- Front end of an electrostatic powder gun. A hand-tightened M36 x 2 nut pulls the electrode holder against it.
- Datum: the barrel's front face, on the gun's axis.
- Barrel: PC-ABS, front wall 3 mm thick with a 19.1 mm hole. The joint must be permanent and tight against 100 kV.
- Holder: it seats 24 mm in front of the datum, at any angle. Its air hole, 2 mm, is 11.5 mm off the axis.
- Passing through: a 16 mm powder tube on the axis, which slides out and in at the front, with an O-ring near its rear end that stands out to 16.6 mm; a 4 mm contact rod 13 mm below it; a 4 mm air tube 13.5 mm to the side, which ends inside.
- The air must reach the holder's hole whatever its angle.
- 300 a year.

The joint decides the material. ABS can be solvent-bonded to the PC-ABS barrel into one body without a gap for the high voltage; acetal could not. Moulding an outside thread and these bores would need a costly tool for 300 a year, so the nose is turned from bar, threaded and drilled.

A 19 mm pilot, 3 mm long, centres it in the barrel's wall. In front of that comes the 24 mm long M36 x 2 body, whose end face carries the holder. The centre bore is 16.1 mm, so the powder tube slides. The rod gets 4.2 mm, and the air tube a tight 4 mm.

Since the holder may sit at any angle, I turn a recess in the front face, 26 mm across and 2 deep. It joins the air hole to a ring-shaped space, and the holder's hole always opens into it. But the recess also cuts away the bore's front lead-in. A sharp edge at its floor would shave the tube's O-ring, 0.25 mm proud of the bore all round, each time the tube goes in. So the bore has a 0.5 mm chamfer there, 17.1 mm across at its mouth. The thinnest spot is about 1.3 mm, between air hole and thread root.

The part in FreeCAD (millimetres):

```python
"""Gun nose. Carries the nut's thread, M36 x 2. Its recess leads the rinsing air to the holder, however that is turned.

z runs forward along the gun's axis from the robot's wrist centre, so the datum, the barrel's front face, lies at z = 428; y points up.
"""

import FreeCAD as App
import Part
from FreeCAD import Vector

BARREL_END = 428
GUN_WALL = 3
POWDER_TUBE = (16, 10)
NOSE_THREAD = 36
NOSE_PILOT = 19
NOSE_END = 452
ROD_DROP = 13
GUN_AIR = (13.5, 0)
AIR_TUBE = (4, 2.5)


def turned(*profile):
    """Revolves a profile of (radius, height) about z."""
    points = [Vector(r, 0, z) for r, z in profile]
    face = Part.Face(Part.makePolygon(points + points[:1]))
    return face.revolve(Vector(0, 0, 0), Vector(0, 0, 1), 360)


AIR_RECESS = (26, 2)
RING_LEAD = 0.5                         # the bore's chamfer at the recess floor, for the powder tube's O-ring

lead = 0.3
start, floor = BARREL_END - GUN_WALL, NOSE_END - AIR_RECESS[1]
pilot, thread = NOSE_PILOT / 2, NOSE_THREAD / 2
bore, recess = (POWDER_TUBE[0] + 0.1) / 2, AIR_RECESS[0] / 2

nose = turned(
    (bore + lead, start),
    (pilot - lead, start),
    (pilot, start + lead),
    (pilot, BARREL_END),
    (thread, BARREL_END),
    (thread, NOSE_END - lead),
    (thread - lead, NOSE_END),
    (recess, NOSE_END),
    (recess, floor),
    (bore + RING_LEAD, floor),
    (bore, floor - RING_LEAD),
    (bore, start + lead),
)

length = NOSE_END - BARREL_END
rod_hole = Part.makeCylinder(4.2 / 2, length, Vector(0, -ROD_DROP, BARREL_END))
air_hole = Part.makeCylinder(AIR_TUBE[0] / 2, length, Vector(*GUN_AIR, BARREL_END))

result = nose.cut(rod_hole).cut(air_hole)
Part.show(result)
```
